- Leads water from the lowest point of a steam steriliser's chamber to a hand valve at the rear. Needed: 600 a year.
- Datum: centre of the chamber floor's inner face; y runs to the rear.
- Chamber floor: 5 mm stainless dish with a 12.2 mm hole at the datum. Nothing may stand above its inner face, or water stays behind.
- Valve end: a stainless nipple of 12.1 mm bore lies level along y, 76 mm below the datum. Its near end is at y = 274. A fork on the frame takes the spanner's torque.
- Valve: its ball has a 9 mm bore.
- Room: two sensor bosses, 20 mm across, hang below the floor at (30, 32) and (-40, 25). They end 30 mm below the datum, and the sensors screwed into them from below reach down to 50 and 54 mm.
- Load: 2.8 bar of steam pressure at up to 142 °C, with a proof test at 4.2 bar. The pipe stays full of water during a cycle.

A single bent tube joins floor and valve with no joint between its ends, so only the two end welds can leak. It is stainless 304, like the dish and nipple it is welded to, and it stands up to hot water.

The tube is 12 mm outside with a 1.5 mm wall. That leaves a 9 mm bore, equal to the valve's, so the pipe is no narrower than the ball. Pressure asks little of the wall: 0.28 × 10.5 / (2 × 1.5) = 1 MPa.

It drops straight from the floor, turns once through 90° and runs level to the rear. The bend's radius is 36 mm, three diameters, which a tube bender can form without flattening the bore. On this line the pipe passes the nearer sensor boss with about 28 mm to spare.

The upper end finishes flush with the floor's inner face, so the sump can empty. The other end reaches 15 mm into the nipple, which lines the two up for welding.

CAD program (OpenSCAD, mm):

```openscad
// Drain pipe. The origin lies on the ground under the chamber's axis,
// 291 mm below the brief's datum; z points up.

$fn = 192;
eps = 0.01;

BORE_R = 195.5;
RIM_Z = 842;
CHAMBER_H = 505;
DISH_FLAT = 60;    // radius of the bottom's flat
DISH_CROWN = 240;  // radius of the bottom's crown
KNUCKLE_R = 40;
STRAIGHT = 8;
CROWN_ARC = asin((BORE_R - DISH_FLAT - KNUCKLE_R) / (DISH_CROWN - KNUCKLE_R));
DISH_H = DISH_CROWN - (DISH_CROWN - KNUCKLE_R) * cos(CROWN_ARC) + STRAIGHT;
GRATE_R = 190;
GRATE = 2;
GRATE_Z = RIM_Z - CHAMBER_H - GRATE;
SHELL_Z = GRATE_Z + sqrt(pow(KNUCKLE_R, 2) - pow(GRATE_R - BORE_R + KNUCKLE_R, 2)) + STRAIGHT;
SUMP_Z = SHELL_Z - DISH_H;
DRAIN_Y = 274;
DRAIN_Z = 215;
DRAIN_D = 12;
BEND_R = 3 * DRAIN_D;
wall = 1.5;

// Solid round bar along the drain's path, lengthened by extra at both ends
module run(r, extra = 0) {
    // down from the sump
    translate([0, 0, DRAIN_Z + BEND_R - eps])
        cylinder(r = r, h = SUMP_Z - DRAIN_Z - BEND_R + eps + extra);

    // bend
    translate([0, BEND_R, DRAIN_Z + BEND_R])
        rotate([90, 0, 90])
            rotate([0, 0, 180])
                rotate_extrude(angle = 90)
                    translate([BEND_R, 0])
                        circle(r = r);

    // out to the rear
    translate([0, BEND_R - eps, DRAIN_Z])
        rotate([-90, 0, 0])
            cylinder(r = r, h = DRAIN_Y + 15 - BEND_R + eps + extra);
}

difference() {
    run(DRAIN_D / 2);
    run(DRAIN_D / 2 - wall, extra = 1);
}
```
